On a robot's track, a toothed sprocket drives the belt's centre lugs, and a drum on each side of it carries the belt. Datum: the wheel's axis and the belt's middle plane.

- The belt runs on a diameter of 144 mm. Its centre lugs are 22 mm wide and 8 mm high; outer rows of lugs begin 39 mm from the middle.
- The sprocket's side face is 11 mm from the middle.
- The motor's output, or on the other side a shaft flange, bears 19 mm from the middle, on 64 mm across. Each has a 24 mm spigot that reaches through to the sprocket.
- Six M6 screws on a 48 mm circle clamp the whole stack.
- The motor's nose, 88 mm across, reaches to 22 mm from the middle.
- Belt pull up to 1,500 N, shared by two drums. The drum on the motor's side passes on 110 N m.
- Mud and stones; 80 a year.

Every surface here is round, so the drum is turned from 6061-T6 bar, and its six 6.6 mm holes are drilled in a jig. It is a dished wheel: an 8 mm web fills the space from 11 to 19 mm, and a rim 7 mm thick runs from 14 to 34 mm.

The rim starts 3 mm outside the sprocket's face, so the centre lugs have side play, and the step beside it is 10 mm deep for lugs of 8. It ends 5 mm before the outer lugs. The 130 mm hollow clears the motor's nose.

Half the belt's pull presses on the rim with 750 / 72 = 10.4 N per mm of its circumference. The 15 mm that overhang the web bend to about 7 MPa. To pass 110 N m by friction, each screw must clamp with 110 / (6 x 0.15 x 0.024) = 5.1 kN, which an M6 can give. The 24 mm bore centres the drum.

CAD program (CadQuery, mm):

```python
"""Sprocket drum."""

import cadquery as cq

CLEAR = {2: 2.4, 2.5: 2.9, 3: 3.4, 4: 4.5, 5: 5.5, 6: 6.6, 8: 9, 10: 11}
LEAD_IN = 0.5
WHEEL_R = 72
SPROCKET_W = 22
WHEEL_W = 68
WHEEL_GROOVE = (28, 10)
DISC_WEB = 8
DISC_RIM = 7
DRUM_FACE = SPROCKET_W / 2 + DISC_WEB  # a drum on each side of the sprocket carries the belt
HUB_SPIGOT_D = 24
HUB_OUT_HOLES = (48, 6)  # pitch circle diameter, count

bore, root, cup = HUB_SPIGOT_D / 2, WHEEL_R - WHEEL_GROOVE[1], WHEEL_R - DISC_RIM
face, g, w = SPROCKET_W / 2, WHEEL_GROOVE[0] / 2, WHEEL_W / 2

# The half section as (radius, z), with its chamfers drawn in
drum = (
    cq.Workplane("XZ")
    .polyline([
        (bore + LEAD_IN, face),
        (root - LEAD_IN, face),
        (root, face + LEAD_IN),
        (root, g),
        (WHEEL_R - LEAD_IN, g),
        (WHEEL_R, g + LEAD_IN),
        (WHEEL_R, w - 1),
        (WHEEL_R - 1, w),
        (cup + LEAD_IN, w),
        (cup, w - LEAD_IN),
        (cup, DRUM_FACE),
        (bore + LEAD_IN, DRUM_FACE),
        (bore, DRUM_FACE - LEAD_IN),
        (bore, face + LEAD_IN),
    ])
    .close()
    .revolve(360, (0, 0, 0), (0, 1, 0))
)

pcd, count = HUB_OUT_HOLES
holes = (
    cq.Workplane("XY", origin=(0, 0, DRUM_FACE))
    .polarArray(pcd / 2, 0, 360, count)
    .circle(CLEAR[6] / 2)
    .extrude(-DISC_WEB)
)

result = drum.cut(holes)
```
